The last compound gear before a servo's output sits high on a fixed 0.98 mm steel pin. Heights are from the top of the gear it rests on.

Driving it at 3:1 is an acetal pinion 5.6 mm away: 8 teeth, module 0.35, 25°, shift +0.6, tip radius 1.89, toothed from −0.15 to 2.1. A wheel on that axis has its top at −0.15.

It drives the output wheel at 3:1 on the same axis: 24 teeth, module 0.35, 25°, shift −0.26, tip radius 4.44, from 2.15 to 5.65. The case holds your gear down at 5.65.

Play beyond tight mesh: 0.03 mm at the input, 0.02 at the output. The output stalls at 0.2 N m, and it must survive that. About 310 rpm, greased, humidity varies. 200,000 a year, from straight-pull moulds.

Stall sets everything here. The output wheel's pitch radius is 4.2 mm, so the small teeth push with 200 / 4.2 = 48 N. I estimate 89 MPa at their roots, above acetal's 65 or so. PBT with 30% glass bears about 135 and hardly swells, which suits the small plays.

The wheel has 24 teeth and a 1.9 mm face, and the pinion has eight. The pinion runs up to 5.6, so 3.45 mm of it meshes with the output. Its rim over the 1.01 mm bore is 0.58 mm.

The web is cored 0.6 mm deep between hub and rim, which evens out the wall. The gates lie in that pocket's floor, clear of the gear below. There are three, a number that divides 24, so the melt fronts can meet on the centre lines of the wheel's teeth and not in their roots.

The part in build123d (millimetres):

```python
"""Third gear. Its origin lies in its underside, which stands 0.05 above the brief's datum, midway in the end play."""

import math
from collections import namedtuple
from build123d import *

inside_radius = 0.25
lead_in, lead_in_flare = 0.3, 0.15  # depth of a bore's lead-in, and how much wider it is a side
centres = 5.6
motor_centres = 5.5
Stage = namedtuple("Stage", "module pressure_angle pinion wheel shift pinion_addendum wheel_addendum centres play clearance heading phase")
stages = [
    Stage(0.2, 20, 9, 45, 0.45, 0.95, 1.3, motor_centres, 0.08, 0.085, 0, 0),
    Stage(0.2, 25, 10, 45, 0.55, 0.85, 1.3, centres, 0.05, 0.07, 0, 0),
    Stage(0.35, 25, 8, 24, 0.6, 0.8, 1.2, centres, 0.03, 0.06, 180, 0),
    Stage(0.35, 25, 8, 24, 0.2, 0.95, 0.95, centres, 0.02, 0.07, 0, 0.5),
]
third_z, third_face = 17.7, 1.9
third_hub, third_rim, third_web = 3.4, 5.8, 1.3
output_z, output_face = 19.8, 3.5
end_play = 0.05
third_top = output_z + output_face - end_play
pin_diameter = 0.98
bore_play = 0.03
idler_bore = pin_diameter + bore_play
UP = (Align.CENTER, Align.CENTER, Align.MIN)


def at(z):
    return Plane.XY.offset(z)


def ring_pocket(inner, outer, depth):
    with BuildPart() as pocket:
        with BuildSketch():
            Circle(outer / 2)
            Circle(inner / 2, mode=Mode.SUBTRACT)
        extrude(amount=depth)
        fillet(pocket.edges().group_by(Axis.Z)[-1], inside_radius)
    return pocket.part


def polar(radius, radians):
    return radius * math.cos(radians), radius * math.sin(radians)


def involute(angle):
    return math.tan(angle) - angle


def wheel_shift(stage):
    """The wheel's profile shift that brings a stage to its centres."""
    alpha, teeth = math.radians(stage.pressure_angle), stage.pinion + stage.wheel
    working = math.acos(stage.module * teeth / 2 * math.cos(alpha) / (stage.centres - stage.play))
    return (involute(working) - involute(alpha)) * teeth / (2 * math.tan(alpha)) - stage.shift


def tip_radii(stage):
    return (stage.module * (stage.pinion / 2 + stage.shift + stage.pinion_addendum),
            stage.module * (stage.wheel / 2 + wheel_shift(stage) + stage.wheel_addendum))


def gear_outline(stage, teeth, shift, tip, mate_tip, phase):
    """Involute teeth whose flanks run tangentially into a full-round root; phase is in pitches, from a tooth on +x."""
    alpha, pitch = math.radians(stage.pressure_angle), 2 * math.pi / teeth
    base = stage.module * teeth / 2 * math.cos(alpha)
    root = stage.centres - mate_tip - stage.clearance

    def half(radius):
        return (math.pi / 2 + 2 * shift * math.tan(alpha)) / teeth + involute(alpha) - involute(math.acos(min(base / radius, 1)))

    # The root's round touches the root circle, and both flanks at their foot
    centre = root
    for _ in range(50):
        rounding = base * (pitch / 2 - half(centre))
        centre = (centre + root + rounding) / 2
    foot = math.hypot(base, math.sqrt(max(centre**2 - base**2, 0)) - rounding)

    flank = [foot + (tip - foot) * (k / 5) ** 1.5 for k in range(6)]
    with BuildSketch() as outline:
        with BuildLine():
            for tooth in range(teeth):
                mid = (tooth + phase) * pitch
                Spline([polar(r, mid - half(r)) for r in flank])
                ThreePointArc(polar(tip, mid - half(tip)), polar(tip, mid), polar(tip, mid + half(tip)))
                Spline([polar(r, mid + half(r)) for r in reversed(flank)])
                ThreePointArc(polar(foot, mid + half(foot)), polar(root, mid + pitch / 2), polar(foot, mid + pitch - half(foot)))
        make_face()
    return outline.sketch


def pinion_outline(number):
    stage = stages[number]
    return gear_outline(stage, stage.pinion, stage.shift, *tip_radii(stage), stage.pinion * stage.heading / 360 + stage.phase)


def wheel_outline(number):
    stage = stages[number]
    return gear_outline(stage, stage.wheel, wheel_shift(stage), *reversed(tip_radii(stage)), stage.wheel * (stage.heading + 180) / 360 + 0.5 - stage.phase)


# 24-tooth wheel and 8-tooth pinion, high on the idler pin
with BuildPart() as gear:
    extrude(wheel_outline(2), third_face)
    extrude(at(third_face) * pinion_outline(3), third_top - third_z - third_face)

    # The web is cored between hub and rim; the gates lie in its floor
    add(ring_pocket(third_hub, third_rim, third_face - third_web), mode=Mode.SUBTRACT)
    Hole(idler_bore / 2)
    Cone(idler_bore / 2 + lead_in_flare, idler_bore / 2, lead_in, align=UP, mode=Mode.SUBTRACT)

result = gear.part
```
